This slide holds a centrifuge's lid by a pin, and a 5 mm push to the left on a button frees it. From the pin's axis (x right, y back, in mm), it runs in a 2.3 mm high gap on 7 mm bosses at x = -72, -48, -20 and 20; the pin has a 4 mm neck above a 9.8 mm head, and an 11.6 mm ejector follows it up; a spring, 8.5 mm outside and 6.9 mm inside, pushes the slide right from a seat at x = 60 and is 22 mm long at rest; the button's socket, 6.7 x 2.6 mm, ends at x = 125, y = 3. A 6 mm lock bolt at x = -114 must stop a 100 N push, the pin pulls up with 164 N against a 12 mm bore above the slide, and 3,000 are needed a year.

One flat strip can grip the pin, meet the bolt and hold the spring, so I laser cut it from 2 mm stainless 304 and tumble its edges smooth for sliding. It needs no tool.

Four slots, 12.1 x 7.4 mm, guide it on the bosses and stop it after 5.1 mm. The window's edge rests 2.3 mm from the pin's axis and overlaps the head by 4.9 - 2.3 = 2.6 mm; pressed, it clears the head by 2.4 mm. The window is 12.6 mm wide, so the ejector passes too. Under 164 N the lip bends over 2.4 mm to the bore's edge: 164 x 2.4 / (9.8 x 2² / 6) = 60 MPa.

The left end stops 0.6 mm short of the bolt, so a locked push still leaves 2 mm of overlap. The 6 mm tongue in the button then bears 100 / 12 = 8 MPa. A prong of the same width keeps the spring in its window.

The part in OpenSCAD (millimetres):

```openscad
// Catch.

$fn = 96;

BUTTON_Y = -106;
LATCH_Y = -109;
STROKE = 5;
GUIDE_D = 7;
BRACKET_SCREWS = [-72, -48];
CUP_SCREWS = [-20, 20];
GUIDES_X = concat(BRACKET_SCREWS, CUP_SCREWS);
BOLT_X = -114;
BOLT_D = 6;
BOLT_PLAY = 0.6;
CATCH_T = 2;
CATCH_W = 20;
CATCH_X = [BOLT_X + BOLT_D / 2 + BOLT_PLAY, 117.5];
TONGUE_W = 6;
TONGUE_END = 125;
SPRING_SEAT = 60;
SPRING_L = 22;
SPRING_D = 8.5;
NECK_D = 4;
EJECTOR_D = 11.6;
eps = 0.01;

// rectangle from x = 0 onward, centred on y = 0
module bar(l, w) {
    translate([0, -w / 2]) square([l, w]);
}

module rounded_bar(l, w, r) {
    offset(r) translate([r, 0]) bar(l - 2 * r, w - 2 * r);
}

module slot(l, d) {
    hull()
        for (x = [-l / 2, l / 2])
            translate([x, 0]) circle(d = d);
}

module catch_profile() {
    difference() {
        union() {
            translate([CATCH_X[0], 0])
                rounded_bar(CATCH_X[1] - CATCH_X[0], CATCH_W, 2);
            translate([TONGUE_END - 10, BUTTON_Y - LATCH_Y])
                rounded_bar(10, TONGUE_W, 0.3);
        }
        for (x = GUIDES_X)
            translate([x + STROKE / 2, 0])
                slot(STROKE - 0.3, GUIDE_D + 0.4);
        // window for lid pin and ejector
        translate([-NECK_D / 2 - 0.3, 0])
            rounded_bar((NECK_D + EJECTOR_D) / 2 + STROKE + 1, EJECTOR_D + 1, 1.5);
        // window and prong for the spring
        translate([SPRING_SEAT + SPRING_L, 0])
            difference() {
                translate([-(2 * SPRING_L - STROKE), 0])
                    bar(2 * SPRING_L - STROKE, SPRING_D + 1.5);
                translate([-(SPRING_L - STROKE - 1.5), 0])
                    bar(SPRING_L - STROKE - 1.5 + eps, TONGUE_W);
            }
    }
}

linear_extrude(CATCH_T) catch_profile();
```
